To tell a servo's controller where the output stands, this link turns a potentiometer together with the output shaft, over 95 degrees each way and with no lost motion. From the potentiometer's mounting face, its collar ends at 0.8 mm and its 2 mm shaft, flatted to 1.5 mm, at 3 mm; the output shaft comes down in line with it as a tang 2 mm thick and 3.7 mm wide, from 5.9 to 3.9 mm, inside a bore just under 6 mm wide. In the middle of the travel the tang's faces lie parallel to the potentiometer shaft's flat. Only the potentiometer's friction loads it, the tang must slide in during blind assembly, and 20,000 are needed yearly.

Clearance is the enemy here: 0.05 mm in the tang's slot would let it turn about 0.9 degrees each way. Both ends are therefore made 0.07 mm too tight and spring open. Acetal suits that, being elastic and slippery, and it moulds accurately.

The upper end is a slot 1.93 mm wide and 1.9 mm deep between two jaws. The lower end is a flatted socket 2.1 mm deep, split by a 0.5 mm slit so that its halves close on the shaft's flat. A web of 0.8 mm between slot and socket joins the two springs.

The body is 4.6 mm across, which leaves about 0.7 mm all round in the bore. Its length of 4.8 mm fits between collar and shaft shoulder, with 0.1 mm below and 0.2 mm above. Lead-ins of 0.3 mm at both mouths let the shafts find their way when nobody can see them.

The part in FreeCAD (millimetres):

```python
"""Coupler. Its origin is the middle of its lower end, 0.9 mm above the potentiometer's mounting face; POT_Z and COUPLER_Z are heights above the servo's underside."""

import math

import FreeCAD as App
import Part
from FreeCAD import Vector

DRAFT = 0.6
LEAD_IN = 0.3
TANG_T = 2
POT_Z = 14.5
POT_SHAFT_D = 2
POT_SHAFT_L = 3
POT_FLAT = 1.5
COUPLER_Z, COUPLER_D, COUPLER_L, JAW_L, COUPLER_GRIP, SLIT_W = 15.4, 4.6, 4.8, 1.9, 0.07, 0.5  # its jaws spring on the tang and on the flatted shaft, without play


def flatted_shaft(grip=0):
    r = (POT_SHAFT_D - grip) / 2
    flat = POT_FLAT - (POT_SHAFT_D + grip) / 2
    x = math.sqrt(r**2 - flat**2)
    left, right = Vector(-x, flat, 0), Vector(x, flat, 0)
    arc = Part.Arc(left, Vector(0, -r, 0), right).toShape()
    return Part.Face(Part.Wire([arc, Part.makeLine(right, left)]))


jaw, socket_l = (TANG_T - COUPLER_GRIP) / 2, POT_Z + POT_SHAFT_L - COUPLER_Z
coupler = Part.makeCone(COUPLER_D / 2, COUPLER_D / 2 - COUPLER_L * math.tan(math.radians(DRAFT)), COUPLER_L)

# slot for the output gear's tang, and slit socket for the potentiometer's shaft, each with its lead-in
half = [(jaw, COUPLER_L - JAW_L), (jaw, COUPLER_L - LEAD_IN), (jaw + LEAD_IN, COUPLER_L)]
points = [Vector(-COUPLER_D, y, z) for y, z in half + [(-y, z) for y, z in reversed(half)]]
slot = Part.Face(Part.makePolygon(points + points[:1])).extrude(Vector(2 * COUPLER_D, 0, 0))
coupler = coupler.cut(slot)
coupler = coupler.cut(flatted_shaft(COUPLER_GRIP).extrude(Vector(0, 0, socket_l)))
mouth = [e for e in coupler.Edges if e.BoundBox.ZMax < 0.01 and e.BoundBox.XMax < POT_SHAFT_D]
coupler = coupler.makeChamfer(LEAD_IN, mouth)
coupler = coupler.cut(Part.makeBox(2 * COUPLER_D, SLIT_W, socket_l, Vector(-COUPLER_D, -SLIT_W / 2, 0)))

result = coupler.removeSplitter()
Part.show(result)
```
